On the chest of a small robot speaker, a bright surround frames the start key and keeps it from falling out. Datum: the centre of the key on the shell's outer skin, which leans back about 14° there.

The shell has a 19.6 × 14.2 mm window. At mid height it widens into two slots, 5.4 mm high, that reach 10.0 mm to either side. Behind each slot's outer end is a ledge whose locking face lies 4.3 mm behind the datum. A 1.3 mm panel covers the shell, with a window of 20.6 × 15.2 mm and 4.5 mm corners.

The key's cap is 17.4 × 12 mm and its flange, which sits behind the surround, 19.2 × 13.8 mm. Level with the slots, the flange is cut away on either side as far as the cap, 5.8 mm high. The key moves in by 0.55 mm, and foam pushes it out with a newton or less. The surround must not come off from outside; service can reach it from within the shell. Indoor use, 100,000 a year.

The surround has to look like metal and still snap into place, so it is moulded in ABS, which takes chrome plating well.

The ring is 20.4 × 15 mm outside and 1.3 mm wide. That leaves 0.2 mm round the key's cap, or 0.14 mm beside the arms' roots, and covers its flange by 0.7 mm. Its front follows the chest's curve and stands 0.3 mm above the panel.

Two arms, 1 mm thick, run back through the side slots. Their barbs are 0.4 mm high and overlap the ledges by 0.3 mm. The barbs are square, so a pull from outside cannot cam them free; a tool inside the shell can. Entering bends each arm by 0.3 mm over about 4.1 mm: 1.5 × 1 × 0.3 / 4.1² = 2.7 % strain, acceptable for a joint made once or twice if the arms are masked from the plating, which would crack.

The ring's back rests 0.2 mm off the shell, so it can be pressed past the ledges for the barbs to drop in.

The part in CadQuery (millimetres):

```python
"""Key rim, in the whole robot's coordinates: x runs across, y toward the back, z up. The brief's datum lies at (0, -31.8, 103)."""

import math
import cadquery as cq

DEPTH = 84
DRAFT = 0.6  # degrees, on ribs, bosses and flat sides
PLAY = 0.2
FIT = 0.1
TORSO_ROWS = [(52, 34.2, -35.4, 28.6, 1.5), (70, 33.9, -35.1, 28.3, 1.5), (82, 33.7, -34.6, 28.1, 1.7), (92, 33.5, -33.8, 27.9, 2.2),
              (100, 33.35, -32.5, 27.75, 3), (107, 33.2, -30.7, 27.6, 4.6), (112, 33.1, -28.3, 27.5, 7), (116, 32.9, -25.1, 27.3, 10.5),
              (118.2, 32.2, -22.4, 26.9, 13), (119.5, 30, -20, 25.7, 14), (120.3, 24.5, -17, 22, 10), (120.7, 17, -14.3, 16.5, 7)]
SIDE_BOW = 0.03
BACK_BOW = 1.2
KEY_Z, KEY_RIM, KEY_RIM_WIDTH, KEY_RISE = 103, (20.4, 15, 4.4), 1.3, 1.4
RIM_HOOK, RIM_BARB, RIM_CATCH = (5, 1, 9.9), (0.4, 1.1, 90), -27.5  # width, thickness and outer face of a hook; height, length and flank of its barb
BOARD_Y = -21
BOARD_THICK = 1.6
SIDES = (1, -1)
SLOPE = math.tan(math.radians(DRAFT))
BOARD_FACE = BOARD_Y - BOARD_THICK


def hook(root, catch, wide, thick, face, barb, nose, flank):
    """A snap arm along +y. Its barb rises above z = face, with a ramp that bears on a ledge's end at y = catch."""
    ramp, tip = math.tan(math.radians(90 - flank)), catch + nose
    foot = catch - FIT * ramp
    return (
        cq.Workplane("YZ")
        .polyline([(root, face - thick - (tip - root) * SLOPE), (tip, face - thick), (tip, face), (foot + barb * ramp + nose / 6, face + barb),
                   (foot + barb * ramp, face + barb), (foot, face), (root, face)])
        .close()
        .extrude(wide / 2, both=True)
    )


def running(steps):
    """The distance run at the start and after each step."""
    run = [0]
    for step in steps:
        run.append(run[-1] + step)
    return run


def span_at(run, s):
    """The index of the step that holds distance s."""
    return min(sum(r <= s for r in run), len(run) - 1) - 1


def eased(rows, count):
    """Rows at even steps, on curves that pass through the given ones and never overshoot them."""
    steps = [math.hypot(b[0] - a[0], max(abs(v - u) for u, v in zip(a[1:4], b[1:4]))) for a, b in zip(rows, rows[1:])]
    rates = [[(v - u) / h for u, v in zip(a, b)] for a, b, h in zip(rows, rows[1:], steps)]
    slopes = [rates[0], *([2 * p * q / (p + q) if p * q > 0 else 0 for p, q in zip(a, b)] for a, b in zip(rates, rates[1:])), rates[-1]]
    run, out = running(steps), []
    for i in range(count):
        s = run[-1] * i / (count - 1)
        k = span_at(run, s)
        h, t = steps[k], (s - run[k]) / steps[k]
        out.append([(1 + 2 * t) * (1 - t) ** 2 * a + t * (1 - t) ** 2 * h * p + t * t * (3 - 2 * t) * b + t * t * (t - 1) * h * q
                    for a, b, p, q in zip(rows[k], rows[k + 1], slopes[k], slopes[k + 1])])
    return out


def quarter(a, b, full_a, full_b, count):
    """Evenly spaced points from (a, 0) to (0, b). Fullness 2 is an ellipse, 8 nearly square."""
    fine = [(a * math.cos(t) ** (2 / full_a), b * math.sin(t) ** (2 / full_b)) for t in (k * math.pi / 600 for k in range(300))] + [(0, b)]
    run = running(map(math.dist, fine, fine[1:]))
    spots = [(span_at(run, s), s) for s in (run[-1] * k / count for k in range(count))]
    return [tuple(p + (q - p) * (s - run[i]) / (run[i + 1] - run[i]) for p, q in zip(fine[i], fine[i + 1])) for i, s in spots] + [(0, b)]


def oval(sizes, count, start=0):
    """A closed outline from four equal quarters, anticlockwise, count points in each."""
    q = quarter(*sizes, count)
    points = [*q[:-1], *((-u, v) for u, v in q[:0:-1]), *((-u, -v) for u, v in q[:-1]), *((u, -v) for u, v in q[:0:-1])]
    return points[start:] + points[:start]


def ring(points):
    return cq.Wire.assembleEdges([cq.Edge.makeSpline(points, periodic=True, parameters=list(range(len(points) + 1)))])


def lofted(loops, grow):
    """A smooth solid through level loops of points, larger all round by grow."""
    moved = []
    for k, loop in enumerate(loops):
        below, above = loops[max(k - 1, 0)], loops[min(k + 1, len(loops) - 1)]
        moved.append([p + (loop[(i + 1) % len(loop)] - loop[i - 1]).cross(above[i] - below[i]).normalized() * grow for i, p in enumerate(loop)])
    moved[0] = [cq.Vector(p.x, p.y, loops[0][0].z - grow) for p in moved[0]]
    moved[-1] = [cq.Vector(p.x, p.y, loops[-1][0].z + grow) for p in moved[-1]]
    return cq.Workplane(obj=cq.Solid.makeLoft([ring(loop) for loop in moved]))


def torso_loop(z, half, front, back, bow):
    return [cq.Vector(half * u * (1 - SIDE_BOW * v * v), front + (back - front) * (1 + v) / 2 + u * u * (bow * (1 - v) ** 2 - BACK_BOW * (1 + v) ** 2) / 4, z)
            for u, v in oval((1, 1, 8, 8), 12, 12)]


def torso_body(grow):
    return lofted([torso_loop(*row) for row in eased(TORSO_ROWS, 30)], grow)


def key_prism(inset=0.0):
    wide, high, corner = KEY_RIM
    return (
        cq.Workplane("XZ", origin=(0, BOARD_FACE - 3, KEY_Z))
        .rect(wide - 2 * inset, high - 2 * inset)
        .extrude(DEPTH / 2)
        .edges("|Y")
        .fillet(corner - inset)
    )


def rim_hooks():
    wide, thick, face = RIM_HOOK
    root, tip = TORSO_ROWS[3][2], RIM_CATCH + RIM_BARB[1]
    slim = (wide - 0.1) / 2
    broad = slim + (tip + 1 - root) * SLOPE
    flanks = (
        cq.Workplane("XY")
        .polyline([(-broad, root), (broad, root), (slim, tip + 1), (-slim, tip + 1)])
        .close()
        .extrude(2 * face)
    )
    arm = hook(root, RIM_CATCH, wide + 1, thick, face, *RIM_BARB).intersect(flanks)
    return [arm.rotate((0, 0, 0), (0, 1, 0), 90 * s).translate((0, 0, KEY_Z)) for s in SIDES]


rim = key_prism().intersect(torso_body(KEY_RISE + 0.2))
rim = rim.cut(key_prism(KEY_RIM_WIDTH)).cut(torso_body(PLAY))  # it goes in past its rest, so that the barbs drop in
hook_limit = torso_body(KEY_RISE / 2)
for arm in rim_hooks():
    rim = rim.union(arm.intersect(hook_limit))  # they lock behind the shell's ledges, and let go only from inside

result = rim
```
